This pin loads the closing spring of a vacuum breaker. It stands on a crank disc of weldable steel, 30 mm off the shaft's axis. The crank makes half a turn in 9 s to charge the spring, and the other half in about 60 ms as the spring drives it.

Positions run outward from the disc's inner face. The disc is 12 mm thick and has a 20 mm hole for the pin. A flange turns 0.5 mm off the inner face, so nothing may stand out there. The spring rod's eye is centred at 48 mm; it is 20 mm wide, has a 16 mm bush and pushes with up to 4.0 kN. A light indicator link, 2 mm thick with an 8.1 mm hole, runs between 116.3 and 118.3 mm. The housing's wall stands at 126 mm.

Build rate: 150 a year.

The pin is a cantilever that carries two parts at different distances, so it is turned from bar in steps that get thinner away from the disc. It is S355, because it is welded into the disc.

The weakest section is the 20 mm spigot at the disc's outer face. The spring acts 36 mm from there: 4000 N x 36 mm = 144 N m, over a modulus of 785 mm³, gives 183 MPa. The spigot ends flush with the inner face, clear of the flange.

A 24 mm collar seats on the disc and fills the space up to the eye. The eye's journal is 15.94 mm thick and 20.4 mm long, which leaves 0.4 mm of end play, and a clip holds the eye on.

The 16 mm diameter then runs on to the indicator link, which has a journal of 7.94 mm and a clip of its own. The pin ends at 121.3 mm, 4.7 mm short of the wall. Because it is long, its end needs a centre for the tailstock: with a plain end, the bar would stand more than 100 mm out of the chuck unsupported, and bend away from the tool. The 1.6 mm centre, 3.35 mm wide at its mouth, is drilled before the pin is turned. It is 3.4 mm deep and leaves a wall of 2.2 mm under the 6 mm groove of the indicator link's clip.

The model, in build123d:

```python
"""Crank pin. From the disc's inner face outward: spring rod, then the link of the charge flag."""

from math import dist
from build123d import *

PLAY = 0.06
FLOAT = 0.3
CRANK_X = -156
CLOSING_X = -192
FLAG_X = -260
FLAG_LINK_X = FLAG_X - 2 - FLOAT


def outline(points):
    """A face through corners (u, v) or (u, v, radius)."""
    if sum(a[0] * b[1] - b[0] * a[1] for a, b in zip(points, [*points[1:], points[0]])) < 0:
        points = points[::-1]
    with BuildSketch(mode=Mode.PRIVATE) as sketch:
        Polygon(*[p[:2] for p in points], align=None)
        for radius in sorted({p[2] for p in points if len(p) > 2}):
            fillet([v for v in sketch.vertices() if any(p[2:] == (radius,) and dist(p[:2], (v.X, v.Y)) < 1e-4 for p in points)], radius)
    return sketch.sketch


def turned(profile, mode=Mode.ADD):
    """A profile of (r, z) or (r, z, radius), revolved about z."""
    revolve(Plane.XZ * outline(profile), Axis.Z, mode=mode)


def shaft(start, *steps, lead=0.5):
    """A stepped shaft along z with chamfered ends; each step is (diameter, where it ends)."""
    profile, z = [], start
    for d, end in steps:
        profile += [(d / 2, z), (d / 2, end)]
        z = end
    first, last = profile[0][0], profile[-1][0]
    turned([(0, start), (first - lead, start), (first, start + lead), *profile[1:-1], (last, z - lead), (last - lead, z), (0, z)])


rod, flag = CRANK_X + 12 - CLOSING_X, CRANK_X + 12 - FLAG_LINK_X
end = flag + 3
with BuildPart() as piece:
    shaft(0, (20, 12), (24, rod - 10.2), (16 - PLAY, rod + 10.2), (12, rod + 11.55), (16 - PLAY, flag - 2.2), (8 - PLAY, flag + 0.2), (6, flag + 0.95), (8 - PLAY, end))
    turned([(0, end), (1.675, end), (0.8, end - 1.52), (0.8, end - 2.9), (0, end - 3.4)], Mode.SUBTRACT)  # centre for the tailstock

result = piece.part
```
